This pinion is the sun of a planetary gear, driven by a small motor's shaft. Measure from its free end.

- Planets run from 1 to 14 mm. Tooth data: 8 teeth, module 0.7, 20 degrees, profile shift +0.5, thinned 0.05 mm for backlash, 7.3 mm across the tips. The planets are already in place when the pinion enters between them.
- From 14 to 23 mm it passes an opening 9 mm across.
- At 23 mm it seats on a bearing's inner ring, 6 mm across. The shield round that ring lies 0.3 mm deeper.
- The shaft's nose is 3.918 mm (+0.002/-0.003) and reaches from 23 to 16.5 mm.

Stall torque is 0.6 N m in both directions; the joint to the shaft must carry 1.2 N m. We make 200,000 a year, and our cold header can't form teeth.

The teeth's root circle is only 4.55 mm. A bore for the 3.918 mm nose would leave about 0.3 mm of wall there, so the bore stays in a plain shank behind the teeth. The shank is 8 mm across, which leaves 2 mm of wall and clears the opening.

The bore is 3.9 mm H6 and 7.5 mm deep: 1 mm beyond the nose and 1 mm short of the teeth. It is 0.007 mm tight at the loosest, which carries about 1.7 N m at a friction of 0.1. Its floor has a 0.7 mm radius, and its mouth a countersink.

With heading ruled out and this volume, I mould the pinion from 16MnCr5 powder and sinter it. The teeth are open at the free end, so they draw straight out of the mould. They alone are carburised; the shank stays tough round its press fit. Shank and bore are ground.

A cone from 4 mm across, 0.55 mm deep at the tips, guides the teeth between the planets.

CAD program (CadQuery, mm):

```python
"""Pinion."""

from math import atan, cos, hypot, pi, radians, sin, tan
import cadquery as cq

PINION_TEETH, MODULE, PRESSURE_ANGLE, SHIFT, BACKLASH, TIP_D = 8, 0.7, 20, 0.5, 0.05, 7.3
PINION_L = 23
TEETH_L = 14.5
SHANK_D = 8
PINION_CHAMFER = 0.3
TEETH_END_D, TEETH_LEAD = 4, 0.55  # a cone from inside the roots finds the way between the planets
PINION_BORE, PINION_BORE_L, PINION_FLOOR_R = 3.9, 7.5, 0.7
TIP_R = TIP_D / 2


def polar(r, angle):
    return (r * cos(angle), r * sin(angle))


def pinion_teeth():
    """The teeth: involutes from the base circle, radial below it."""
    pitch_r, alpha = MODULE * PINION_TEETH / 2, radians(PRESSURE_ANGLE)
    base_r, root_r = pitch_r * cos(alpha), pitch_r - MODULE * (1.25 - SHIFT)
    half = (MODULE * (pi / 2 + 2 * SHIFT * tan(alpha)) - BACKLASH) / (2 * pitch_r) + tan(alpha) - alpha
    rolls = [((TIP_R / base_r) ** 2 - 1) ** 0.5 * (k / 5) ** 0.7 for k in range(6)]
    flank = [(base_r * (1 + t * t) ** 0.5, half - t + atan(t)) for t in rolls]
    left, right = [[polar(r, side * a) for r, a in flank] for side in (1, -1)]
    tooth = (
        cq.Workplane("XY")
        .lineTo(*left[0])
        .spline(left[1:], includeCurrent=True)
        .threePointArc((TIP_R, 0), right[-1])
        .spline(right[-2::-1], includeCurrent=True)
        .close()
        .extrude(TEETH_L)
    )
    teeth = cq.Workplane("XY").circle(root_r).extrude(TEETH_L)
    for i in range(PINION_TEETH):
        teeth = teeth.union(tooth.rotate((0, 0, 0), (0, 0, 1), i * 360 / PINION_TEETH))
    return (
        teeth.edges("|Z")
        .filter(lambda e: abs(hypot(e.Center().x, e.Center().y) - root_r) < 0.01)
        .fillet(0.3 * MODULE)
    )


shank = (
    cq.Workplane("XY", origin=(0, 0, TEETH_L))
    .circle(SHANK_D / 2)
    .extrude(PINION_L - TEETH_L)
    .edges("%CIRCLE")
    .chamfer(PINION_CHAMFER)
)
lead = (
    cq.Workplane("XZ")
    .polyline([(TEETH_END_D / 2, 0), (TIP_D - TEETH_END_D / 2, 0), (TIP_D - TEETH_END_D / 2, 2 * TEETH_LEAD)])
    .close()
    .revolve(360, (0, 0), (0, 1))
)
pinion = (
    shank.union(pinion_teeth())
    .cut(lead)
    .faces(">Z")
    .workplane(origin=(0, 0, PINION_L))
    .cskHole(PINION_BORE, PINION_BORE + 2 * PINION_CHAMFER, 90, PINION_BORE_L)
)
floor = pinion.faces("|Z").faces(">Z[-2]")

result = floor.edges().fillet(PINION_FLOOR_R)
```
